A hand shear cuts steel rod up to 13 mm by sliding one hole across another. You have the fixed hole; the moving one is 13.5 mm wide, in a hardened blade.

Take the frame plate's guide face, on which the blade slides, as datum.

- Frame plate: structural steel S355, 23.5 mm thick, bored 25 H7, with a 90 degree countersink of 31 mm diameter at the guide face.
- Blade: moves flat along the guide face and must never strike your part. A gap of 0.2 mm is right.
- Rod: pushed in by hand from the plate's other face, where nothing may stand proud.

The cut loads the hole's edge with 42 kN sideways and also pushes the part away from the blade. It must stay put without upkeep and keep a sharp edge. Oil and swarf are present. 2,000 a year.

A sharp edge under 42 kN calls for hardened tool steel: O1 at 58 HRC. The bush is turned soft, hardened, then ground outside, under the collar, in the bore and on the cutting end.

The bore is 13.5 mm, to match the blade. The outside is 25.06 mm, which gives 0.03 to 0.07 mm of interference in the H7 hole and leaves a wall of 5.8 mm. Spread evenly over the full length, the side load is about 72 MPa on the plate. But it acts at the cutting end and tips the bush, so the pressure there is about four times as high, 290 MPa. That is still under the 345 MPa at which S355 plate of this thickness yields.

The press fit alone would have to resist the push away from the blade. A 30 mm collar with a 90 degree cone sits in the countersink and takes it. The cutting end lies 0.2 mm under the guide face. The length of 23.3 mm brings the other end flush with the plate.

The cutting end stays sharp. The other end has 0.5 mm chamfers, outside to start the press and inside to guide the rod.

CAD program (FreeCAD, mm):

```python
"""Rod bush. Its sharp cutting end is z = 0."""

import FreeCAD as App
import Part
from FreeCAD import Vector

CHEEK_PLATE = 25
SKIM = 1.5  # milled off the frame plate's guide face
ROD_D = 13.5  # passes 13 mm rod
ROD_BUSH_D = 25
COLLAR_D, COLLAR_CSK_D = 30, 31  # the bush's 90 degree collar takes the thrust of the cut
ROD_GAP = 0.2  # the bush lies so far under the frame plate's guide face
PRESS = 0.06
CHAMFER = 0.5
CHEEK_T = CHEEK_PLATE - SKIM
ROD_BUSH_R, ROD_BUSH_L = (ROD_BUSH_D + PRESS) / 2, CHEEK_T - ROD_GAP
COLLAR = [(r, COLLAR_CSK_D / 2 - ROD_GAP - r) for r in (COLLAR_D / 2, ROD_BUSH_R)]  # its cone, as (radius, z)

(r1, z1), (r2, z2) = COLLAR
rim = Part.makeCylinder(r1, z1)
cone = Part.makeCone(r1, r2, z2 - z1, Vector(0, 0, z1))
body = Part.makeCylinder(ROD_BUSH_R, ROD_BUSH_L - z2, Vector(0, 0, z2))
bore = Part.makeCylinder(ROD_D / 2, ROD_BUSH_L + 2, Vector(0, 0, -1))

bush = rim.multiFuse([cone, body]).cut(bore).removeSplitter()
top_edges = [e for e in bush.Edges if e.BoundBox.ZMin > ROD_BUSH_L - 0.01]
bush = bush.makeChamfer(CHAMFER, top_edges)

result = bush
Part.show(result)
```
